The power switch of a 12 V rover lies on top of the tray's rear wall, with its knob pointing back. This part holds it there and keeps fingers and loose wires off its lugs.

Datum: the wall's top edge at its outer face; x sideways from the switch's middle, y forward, z up.
- The wall is plywood, 9 thick, with a free inner face at y 9. It has pilots for 3x16 countersunk screws at x ±7.5, z -9.
- Switch body: 21 wide, 12 high, resting on the wall's top. It reaches from y 0.6 to 8.6, and its lugs to y 12.6. Wires leave forward.
- Its flange, 0.6 thick, lies at y 0 to 0.6, with 2.6 mm ear holes at x ±14.5, z 6. One ear is enough.
- A thumb pushes the knob sideways or forward with up to 20 N.
- One a year, for dry rooms.

The hood is a small box with a leg, printed in black PLA, which also insulates. Its open forward end lies on the bed, so the pocket and every hole stand upright and the leg needs no support.

The pocket is 21.4 mm wide and 12.2 mm high. It has no floor over the wall, because the switch rests on the wood itself. It runs 18.4 mm forward, 6.4 mm past the lugs, and stays open there for the wires.

The flange bears on the hood's rear face, so a forward push goes into the hood and not into the ear's screw. That screw, 2.2 mm, has a boss of 7 mm with a 1.8 mm pilot.

A leg 10 mm thick and 14 mm high hangs at the wall's inner face and takes the two wall screws, which then enter the wood by 6 mm. A forward push is the worst: 20 N acts 20 mm above the leg's lower edge and the screws 5 mm above it, so each is pulled with 40 N.

The part in build123d (millimetres):

```python
"""Switch hood. The switch's flange bears on z = 0; z points back and y points down. The origin is at y 0.6, z 6 from the brief's datum.
The switch's body is held in the pocket, and one ear is screwed to the boss."""

from build123d import *

PLY = 9
WOOD_3 = (3.2, 6.2, 2.0)
EAR_SCREW_L = 9.5
PILOT_PLA = 1.8
PILOT_SPARE = 0.5
M3_CLEAR = 3.4
LEAD_IN = 0.5
SWITCH_EARS = 29
SWITCH_FLANGE_T = 0.6
SWITCH_BODY = (21, 12, 8)
HOOD_W, HOOD_ROOF, HOOD_PLAY, HOOD_BOSS_D = 26, 2.4, 0.4, 7
HOOD_LEG_T, HOOD_LEG_H, HOOD_SCREWS_X, HOOD_SCREW_DROP = 10, 14, (-7.5, 7.5), 9  # screwed to the wall's inner face
UP = (0, 0, 1)
DOWN = (0, 0, -1)
LEFT = (1, 0, 0)
RIGHT = (-1, 0, 0)
BACK = (0, 1, 0)


def at(x, y, z, up=UP, along=None):
    """A place whose z axis points `up` and whose x axis points `along`."""
    return Location(Plane((x, y, z), x_dir=along or (BACK if up in (LEFT, RIGHT) else LEFT), z_dir=up))


seat, wall_face = SWITCH_BODY[1] / 2, SWITCH_FLANGE_T - PLY
with BuildPart() as hood:
    with BuildSketch():
        with Locations((0, seat)):
            Rectangle(HOOD_W, SWITCH_BODY[1] + HOOD_ROOF, align=(Align.CENTER, Align.MAX))
        with Locations((-SWITCH_EARS / 2, 0)):
            Circle(HOOD_BOSS_D / 2)
        with Locations((0, seat)):
            Rectangle(SWITCH_BODY[0] + HOOD_PLAY, SWITCH_BODY[1] + HOOD_PLAY / 2, align=(Align.CENTER, Align.MAX), mode=Mode.SUBTRACT)
    extrude(amount=wall_face - HOOD_LEG_T)
    with Locations((0, seat, wall_face)):
        Box(HOOD_W, HOOD_LEG_H, HOOD_LEG_T, align=(Align.CENTER, Align.MIN, Align.MAX))
    with BuildSketch():  # lead-in
        with Locations((0, seat)):
            Rectangle(SWITCH_BODY[0] + HOOD_PLAY + 2 * LEAD_IN, SWITCH_BODY[1] + HOOD_PLAY / 2 + LEAD_IN, align=(Align.CENTER, Align.MAX))
    extrude(amount=-LEAD_IN, taper=45, mode=Mode.SUBTRACT)
    with Locations((-SWITCH_EARS / 2, 0, 0)):
        Hole(PILOT_PLA / 2, EAR_SCREW_L + PILOT_SPARE)
    with Locations(*[at(x, seat + HOOD_SCREW_DROP, wall_face - HOOD_LEG_T, DOWN) for x in HOOD_SCREWS_X]):
        CounterSinkHole(M3_CLEAR / 2, WOOD_3[1] / 2, HOOD_LEG_T, 90)

result = hood.part
```
